Between body and thigh of a walking robot's leg, two joints cross at a right angle. Each needs a link that takes torque from a servo horn and turns on an idler bearing opposite. Two equal copies, back to back and turned by 90°, make the whole link.

Requirements, from the joint's axis z and the middle between horn and idler:
- Horn face at z = 26.1 mm, four M3 threads on a 14 mm circle; its centre screw has a head 5.6 mm across.
- Idler: 8 mm outside diameter, pushed in from outside, with a 9.5 mm flange whose inner face lies at z = -28.9.
- The copies meet at x = 33.7.
- Parts inside the joint reach 25.1 mm from the axis.
- Stall torque 4.4 N m, through the horn only; 75 N across the idler.
- Cables are tied to one arm.
- Indoors, dry. 24 a year.

All torque enters by one arm and leaves by the middle of the web, so the web is twisted. It is 2.66 mm thick and 25 mm broad, less a 3.2 mm hole, and sees 3 × 4,400 / (21.8 × 2.66²) = 86 MPa of shear, equal to 148 MPa in tension. The yield of 5052-H32 is 160. I estimate 150 MPa in all, still to be tested. Sheet of 1.9 mm would reach 290, so the thickness stays, and the web has no large centre hole.

The part is a U, laser-cut and bent at an inner radius of one thickness. Both arms have an 8.03 mm hole: one is the bearing's seat, the other clears the horn's centre screw. The outer faces lie at 28.76 mm, which leaves the bearing's flange 0.14 mm of play.

Screws 14 mm apart join the webs. Their 2.4 mm heads clear the parts inside one copy by 3.5 mm; the tips of M3 × 10 screws clear those inside the other by 1.2 mm. A 3.2 mm hole in each arm takes the cable tie.

CAD program (CadQuery, mm):

```python
"""Coxa fork."""

from math import cos, radians, sin
import cadquery as cq

KNEE_T = 1.9  # knee forks
COXA_T = 2.66  # the webs twist and bend under the lift servo's stall torque, to 150 MPa
M3_HOLE = 3.2
COXA = 67.4
FORK_W, FORK_B = 56, 25  # outside width in the knee forks' thinner sheet, and breadth; this fork has the same inside, and is 57.5 wide outside
FORK_IN = FORK_W / 2 - KNEE_T
COXA_REACH = COXA / 2  # from the axis to the web's back
BEARING_SEAT = 8.03  # reamed; the idler bearing slides in, and retaining compound holds it
HORN_PCD = 14
WEB_HOLES = 36.6
COXA_ARM_HOLE = 17.3


def polar(length, angle, origin=(0, 0)):
    return (origin[0] + length * cos(radians(angle)), origin[1] + length * sin(radians(angle)))


HORN_BOLTS = [polar(HORN_PCD / 2, 90 * k) for k in range(4)]

reach = COXA_REACH
t = COXA_T

body = (
    cq.Workplane("XY")
    .moveTo(0, FORK_B / 2)
    .lineTo(reach, FORK_B / 2)
    .lineTo(reach, -FORK_B / 2)
    .lineTo(0, -FORK_B / 2)
    .threePointArc((-FORK_B / 2, 0), (0, FORK_B / 2))
    .close()
    .extrude(FORK_IN + t, both=True)
    .edges("|Y and >X")
    .fillet(2 * t)
)
inside = (
    cq.Workplane("XY", origin=(-FORK_B, 0, 0))
    .box(FORK_B + reach - t, 2 * FORK_B, 2 * FORK_IN, centered=(False, True, True))
    .edges("|Y and >X")
    .fillet(t)
)
bearing_seat = cq.Workplane("XY").circle(BEARING_SEAT / 2).extrude(FORK_W, both=True)
arm_holes = (
    cq.Workplane("XY")
    .pushPoints(HORN_BOLTS + [(COXA_ARM_HOLE, 0)])
    .circle(M3_HOLE / 2)
    .extrude(FORK_W, both=True)
)
# the coxa's webs carry the whole leg, and stay whole between their screws
web_holes = (
    cq.Workplane("YZ", origin=(reach, 0, 0))
    .pushPoints(HORN_BOLTS + [(0, WEB_HOLES / 2), (0, -WEB_HOLES / 2)])
    .circle(M3_HOLE / 2)
    .extrude(-t)
)

result = body.cut(inside).cut(bearing_seat).cut(arm_holes).cut(web_holes)
```
